The tank of a spray drone is blown from HDPE, and its own surface is too uneven to seal a screw cap. This part gives it a filling mouth.
- Datum: the neck's axis, z outward; the tank's flat collar lies at z 2.5. It is flat out to 114 mm across and has a hole of 103.4 mm.
- Cap: seals with a foam ring on the mouth's lip, at z 33. Its bore is 106.8 mm, its thread groove 110.8 across with a pitch of 5, and its open end comes down to z 7.5.
- A loose ring 1.5 mm thick, 108 mm in bore, lies under the cap and must turn freely but not come off by itself.
- Users pour from cans and reach in to clean: at least 85 mm clear.
- Cap torque about 2 N m. Pesticides, sun, knocks from cans.
- 4,000 a year.

The joint to the tank must stay tight for years against pesticides, so I weld rather than glue or screw, and that means the tank's own material, HDPE. Injection moulding gives the true lip and thread that blowing can't.

A flange of 113 mm lies on the collar and leaves a weld ring nearly 5 mm wide round the hole. A spigot of 103 mm drops into the hole with 0.2 mm of play a side and centres the neck.

The bore is 100 mm at the lip, and the wall 3 mm. Two turns of thread, 110 mm over the crests, overlap the cap's by 1.6 mm. They run from about z 10.5 to 20.5, so the plain neck below, 106 mm across, is left for the loose ring. The ring has to stretch by 2 mm to pass the thread, which keeps it on.

Two slides form the thread, and the core the bore with 0.5° of draft.

The model, in CadQuery:

```python
"""Filler neck. Moulded to size, and welded on the tank's collar by its flange; its spigot centres it."""

from math import radians, tan
import cadquery as cq

DRAFT = 0.5
FLANK = 30
NECK_D = 110
NECK_H = 33
NECK_COLLAR = (124, 2.5)
MOUTH_D = 100
NECK_FLANGE = (113, 5)
NECK_SPIGOT = (103, -0.5)
CAP_PITCH, RIDGE, RIDGE_W, RIDGE_TURNS = 5, 2, 1, 2  # the neck's thread
RIDGE_START = 3
CAP_H = 31
CAP_TOP = 3.5
SEAL_SQUEEZED = 2
CAP_Z = NECK_H + SEAL_SQUEEZED + CAP_TOP - CAP_H


def slope(angle):
    return tan(radians(angle))


def thread_turn(tip_r, tip_w, root_r, pitch):
    """A turn of a right-hand trapezoidal thread about z; it starts on +x with its middle at z = 0."""
    root_w = tip_w + 2 * (tip_r - root_r) * slope(FLANK)
    section = [(root_r, -root_w / 2), (tip_r, -tip_w / 2), (tip_r, tip_w / 2), (root_r, root_w / 2)]
    helix = cq.Workplane(obj=cq.Wire.makeHelix(pitch, pitch, tip_r))
    return cq.Workplane("XZ").polyline(section).close().sweep(helix, isFrenet=True)


r, (flange, top), (spigot, foot), seat = NECK_D / 2 - RIDGE, NECK_FLANGE, NECK_SPIGOT, NECK_COLLAR[1]
bore_foot_r = MOUTH_D / 2 - (NECK_H - foot) * slope(DRAFT)

neck = (
    cq.Workplane("XZ")
    .polyline([
        (bore_foot_r, foot),
        (spigot / 2 - 0.4, foot),
        (spigot / 2, seat),
        (flange / 2, seat),
        (flange / 2, top - 0.3),
        (r, top),
        (r, NECK_H - 0.6),
        (r - 0.6, NECK_H),
        (MOUTH_D / 2, NECK_H),
    ])
    .close()
    .revolve(360, (0, 0), (0, 1))
)

ridge = thread_turn(NECK_D / 2, RIDGE_W, r - 0.3, CAP_PITCH)
for turn in range(RIDGE_TURNS):
    neck = neck.union(ridge.translate((0, 0, CAP_Z + RIDGE_START + turn * CAP_PITCH)))

result = neck
```
